- Joins a tall sheet-metal guard post to the plate that holds it up.
- Measure from the post's outer foot corner: in = toward its slanting edge, up = along the post, mm.
- Post: back sheet 3 mm thick, 265 mm wide at the foot and 65 mm at 2,180 up. A web behind the slanting edge runs from 249 in at 85 up to 57 in at 2,175 up.
- Holding plate: 20 mm thick, covering 30 to 190 in and 15 to 295 up. The distance between plate and sheet is free.
- The post weighs 28 kg, its centre 675 mm above the holding plate's top. Travel brings 3 g across the sheet.
- Welded on both faces, painted, outdoors; 12 a year.

At 3 g the post bends its mounting with 28 × 9.81 × 3 × 0.675 = 556 Nm. The back sheet can't take that locally: 218 × 3 mm in bending would see about 1,700 MPa. A 12 mm pad of the same width sees 106 MPa, well within S235.

The pad also has to bring the load to the web, which is the post's deep member. So its inner edge follows the post's taper and ends just past the web. That gives a trapezium 300 mm high, 244 mm wide at the bottom and 216 mm at the top.

It extends 20 mm above the holding plate and 15 mm beyond its outer edge, which leaves ledges for fillet welds. The corners have 10 mm radii. Laser cutting gives the slant at no extra work, and no machining follows.

CAD program (FreeCAD, mm):

```python
"""Post pad. It reaches across to the post's web, which takes the bending.

The post's outer foot corner is at x = 910, y = 705. x runs outward and y up, so in = 910 - x and up = y - 705.
"""

import FreeCAD as App
import Part
from FreeCAD import Vector

POST_FOOT, POST_TOP, POST_EDGE, POST_W = 705, 2885, 910, (265, 65)
POST_PAD_Z, TAP_PAD_T = (720, 1020), 12


def plate(thickness, outline):
    """A flat piece about its middle plane; the outline has its corner radii."""
    points = [Vector(x, y, -thickness / 2) for x, y, radius in outline]
    face = Part.Face(Part.makePolygon(points + points[:1]))
    piece = face.extrude(Vector(0, 0, thickness))
    for x, y, radius in outline:
        corner = [e for e in piece.Edges if e.CenterOfMass.distanceToPoint(Vector(x, y, 0)) < 0.01]
        piece = piece.makeFillet(radius, corner)
    return piece


taper, (low, high) = (POST_W[0] - POST_W[1]) / (POST_TOP - POST_FOOT), POST_PAD_Z
web_side = [(POST_EDGE - POST_W[0] + 5 + taper * (z - POST_FOOT), z, 10) for z in (high, low)]

result = plate(TAP_PAD_T, [*web_side, (POST_EDGE - 15, low, 10), (POST_EDGE - 15, high, 10)])
Part.show(result)
```
